A lidar looks out through a gap in the robot's round base, and most of the air for its fan comes in there too. Design the gap's roof and back wall.

Datum is the deck's top and the robot's upright axis. The outer wall above the gap has an inner radius of 298.8 mm and ends 46 mm above the deck. Side walls stand 216.8 mm left and right. The lidar, 56 mm in diameter, is 232 mm forward and 40 mm high. Posts behind the gap begin 100 mm forward. Above the roof, a baffle 115 mm forward separates the air's path from the electrics. Three steel lugs, made separately, are welded on top of the roof at its front edge, one straight ahead and one 30° to each side; they take M4 screws through the outer wall.

Let 400 m³/h up through the roof at no more than 80 Pa, and keep the air out of the electrics behind. The base is wiped with disinfectant. The volume is 200 a year.

Roof and back wall meet along one straight line, so a single sheet with one fold makes both. I laser-cut it from 1.2 mm DC01, and it is powder coated.

The roof lies level with the outer wall's lower edge, 6 mm above the lidar. Its front is cut to a radius of 298.5 mm to follow the wall. The back wall drops to the deck 110 mm forward of the axis, clear of the posts.

The air enters through 22 slots, 90 × 10 mm, at a pitch of 16 mm. They open 193 cm². At 400 m³/h the air passes at 5.8 m/s, which costs about 0.6 × (5.8/0.62)² = 53 Pa. The slots end 128 mm forward, ahead of the baffle, so none opens toward the electrics. Webs of 6 mm remain between them. The sheet is 433 mm wide and fits between the side walls with 0.3 mm on each side.

CAD program (build123d, mm):

```python
"""Gap liner. Roof and back wall of the lidar's gap.

z = 0 is the floor, 254 below the deck's top; forward is -y.
"""

import math
from build123d import *

SKIN = 1.2
DRUM_R = 300
DECK_TOP = 254
PLATE_R = DRUM_R - SKIN - 0.3
NECK_X = 218
NECK_TOP = 372
NECK_IN = NECK_X - SKIN
GAP_TOP = 300
GAP_BACK = -110
INTAKE_Y = -173
INTAKE_SLOTS, INTAKE_PITCH, INTAKE_SLOT = 22, 16, (90, 10)
FOOT = (Align.CENTER, Align.CENTER, Align.MIN)
CUT = Mode.SUBTRACT


def level(z):
    """A sketch plane in x and y; it extrudes upward."""
    return Plane.XY.offset(z)


def along(x):
    """A sketch plane in y and z; it extrudes to the left."""
    return Plane.YZ.offset(x)


def rod(places, d, length, mode=Mode.ADD):
    """A cylinder that stands on each place."""
    with Locations(*places):
        Cylinder(d / 2, length, align=FOOT, mode=mode)


def fold(plane, points, t, length, r=None):
    """Folded sheet: the points run along one face, the metal lies to their left, and each corner is a bend of inside radius r."""
    r, points = r or t, [Vector(*p) for p in points]
    ways = [(b - a).normalized() for a, b in zip(points, points[1:])]
    lefts = [Vector(-way.Y, way.X) for way in ways]
    edges = [Edge.make_line(p, p + n * t) for p, n in ((points[0], lefts[0]), (points[-1], lefts[-1]))]
    for depth in (0, t):
        last = points[0] + lefts[0] * depth
        for corner, way, onward, n0, n1 in zip(points[1:], ways, ways[1:], lefts, lefts[1:]):
            radius = r + t if way.cross(onward).Z > 0 else -r
            centre = corner - way * abs(radius) * math.tan(math.radians(way.get_angle(onward)) / 2) + n0 * radius
            arc = [centre - n * (radius - depth) for n in (n0, (n0 + n1).normalized(), n1)]
            edges += [Edge.make_line(last, arc[0]), Edge.make_three_point_arc(*arc)]
            last = arc[2]
        edges.append(Edge.make_line(last, points[-1] + lefts[-1] * depth))
    extrude(plane * Face(Wire.combine(edges)[0]), length, dir=plane.z_dir)


x = NECK_IN - 0.3
with BuildPart() as liner:
    fold(along(-x), [(-DRUM_R, GAP_TOP), (GAP_BACK, GAP_TOP), (GAP_BACK, DECK_TOP)], SKIN, 2 * x)
    rod([(0, 0, 0)], 2 * PLATE_R, NECK_TOP, Mode.INTERSECT)
    with BuildSketch(level(GAP_TOP)):
        with Locations((0, INTAKE_Y)), GridLocations(INTAKE_PITCH, 0, INTAKE_SLOTS, 1):
            SlotOverall(*INTAKE_SLOT, rotation=90)
    extrude(amount=SKIN, mode=CUT)

result = liner.part
```
